- Front wheel of a crawler's track: it turns the chain back and passes the chain's tension to a fork.
- Chain: 04C, pitch 6.35 mm, bushes 3.3 mm, 3.1 mm between inner plates, plates 6 mm high. It may arrive 0.8 mm off centre.
- The chain's path is laid out for 12 teeth.
- Fixed pin: 6.96 mm diameter, on the wheel's axis.
- Fork: cheeks 8.8 mm apart, centred on the chain.
- Load: 720 N across the pin at the peak. About 80 rpm at full speed.
- Runs in salt water with grit, with no seal.
- 40 a year.

This wheel turns on a plain pin in sea water, so I make teeth, hub and bearing in one piece of phosphor bronze, with no separate bush to press in or lose.

The hub is 8.5 mm long and leaves 0.15 mm to each cheek of the fork. On the 7 mm bore, 720 N gives about 13 MPa over the length behind its chamfer, at only 0.03 m/s. The hub's 15 mm diameter stays under the chain's plates.

The 12 teeth are 2.8 mm wide, for the 3.1 mm between the plates. Towards their tips they are relieved by 0.65 mm on each side, to 1.5 mm. That lets them find a chain running 0.8 mm off centre.

Teeth, bore and one hub face are milled in one set-up, which keeps them concentric; the part is then turned over for the other hub. Tumbling takes off the burrs.

The part in build123d (millimetres):

```python
"""Idler."""

import math
from build123d import *

LEAD_IN = 0.3
CHAIN_P = 6.35
ROLLER_D = 3.3
SPROCKET_N, IDLER_N, TOOTH_W, TOOTH_TIP = 35, 12, 2.8, 1.6
TOOTH_RELIEF = (2.5, 0.65)  # length and depth on each side: the teeth find a chain that runs 0.8 off centre
SPROCKET_R, IDLER_R = (CHAIN_P / 2 / math.sin(math.pi / n) for n in (SPROCKET_N, IDLER_N))
FORK_GAP = 8.8
IDLER_PIN_D, IDLER_HUB_D, IDLER_HUB_W = 7, 15, FORK_GAP - 0.3


def turned(outside, inside=None):
    """A round piece about z from (diameter, z) corners of its outside and of its bore, both with z rising."""
    inside = inside or [(0, outside[0][1]), (0, outside[-1][1])]
    with BuildPart() as piece:
        with BuildSketch(Plane.XZ):
            Polygon(*[(d / 2, z) for d, z in [*outside, *inside[::-1]]], align=None)
        revolve(axis=Axis.Z)
    return piece.part


def bored(*steps, lead=0.0, point=False):
    """A hole down from z = 0 in (diameter, depth) steps, with a chamfered mouth and a drill's point if asked."""
    first = steps[0][0]
    corners = [(first + 2 * lead, 0), (first, -lead)] if lead else [(first, 0)]
    for k, (d, depth) in enumerate(steps):
        corners += [(d, -steps[k - 1][1])] * (k > 0) + [(d, -depth)]
    d, z = corners[-1]
    return turned(corners[::-1], [(0, z - 0.3 * d * point), (0, 0)])


def cut(plane, spots, cutter):
    """Takes the cutter out of the piece being built, at each spot of a face."""
    with Locations(*[plane.location * Pos(*spot) for spot in spots]):
        add(cutter, mode=Mode.SUBTRACT)


def facing(way, at=0.0):
    """The face at a coordinate that looks along "+x", "-x", ...; its own x is the first of the other two axes."""
    normal = Vector(*[(way[1] == c) * (1 if way[0] == "+" else -1) for c in "xyz"])
    return Plane(Vector(*[at * (way[1] == c) for c in "xyz"]), (0, 1, 0) if way[1] == "x" else (1, 0, 0), normal)


def holes(way, at, spots, cutter):
    """Holes in that face, with spots given in the piece's own other two coordinates."""
    flip = -1 if way in ("-x", "+y", "-z") else 1
    cut(facing(way, at), [(a, flip * b) for a, b in spots], cutter)


def tooth_tip(n, r):
    return r + TOOTH_TIP - 1.5 * r * (1 - math.cos(math.pi / n))


def sprocket_outline(n, r):
    """Teeth for the 04C-1 chain, with a roller's seat on the x axis."""
    seat, half = ROLLER_D / 2 + 0.05, math.pi / n
    wrap = math.radians(60 - 45 / n)
    foot = Vector(r - seat * math.cos(wrap), seat * math.sin(wrap))
    tip = Vector(tooth_tip(n, r), 0).rotate(Axis.Z, math.degrees(half - 0.35 / r))
    belly = (foot + tip) / 2 + (tip - foot).normalized().rotate(Axis.Z, -90) * 0.1
    other = lambda p: Vector(p.X, -p.Y)
    with BuildSketch() as teeth:
        with BuildLine():
            for k in range(n):
                turn = lambda p, more=0: p.rotate(Axis.Z, 360 * (k + more) / n)
                ThreePointArc(turn(other(tip)), turn(other(belly)), turn(other(foot)))
                ThreePointArc(turn(other(foot)), turn(Vector(r - seat, 0)), turn(foot))
                ThreePointArc(turn(foot), turn(belly), turn(tip))
                Line(turn(tip), turn(other(tip), 1))
        make_face()
    return teeth.sketch


def sprocket_disc(n, r):
    """Those teeth about z = 0, relieved on both sides."""
    (length, deep), tip = TOOTH_RELIEF, tooth_tip(n, r)
    with BuildPart() as disc:
        extrude(sprocket_outline(n, r), TOOTH_W / 2, both=True)
        with BuildSketch(Plane.XZ):
            Polygon((tip - length, TOOTH_W / 2), (tip + length, TOOTH_W / 2 - 2 * deep), (tip + length, TOOTH_W / 2), align=None)
            mirror(about=Plane.XZ)
        revolve(axis=Axis.Z, mode=Mode.SUBTRACT)
    return disc.part


with BuildPart() as idler:
    add(sprocket_disc(IDLER_N, IDLER_R))
    Cylinder(IDLER_HUB_D / 2, IDLER_HUB_W)
    holes("+z", IDLER_HUB_W / 2, [(0, 0)], bored((IDLER_PIN_D, FORK_GAP), lead=LEAD_IN))

result = idler.part
```
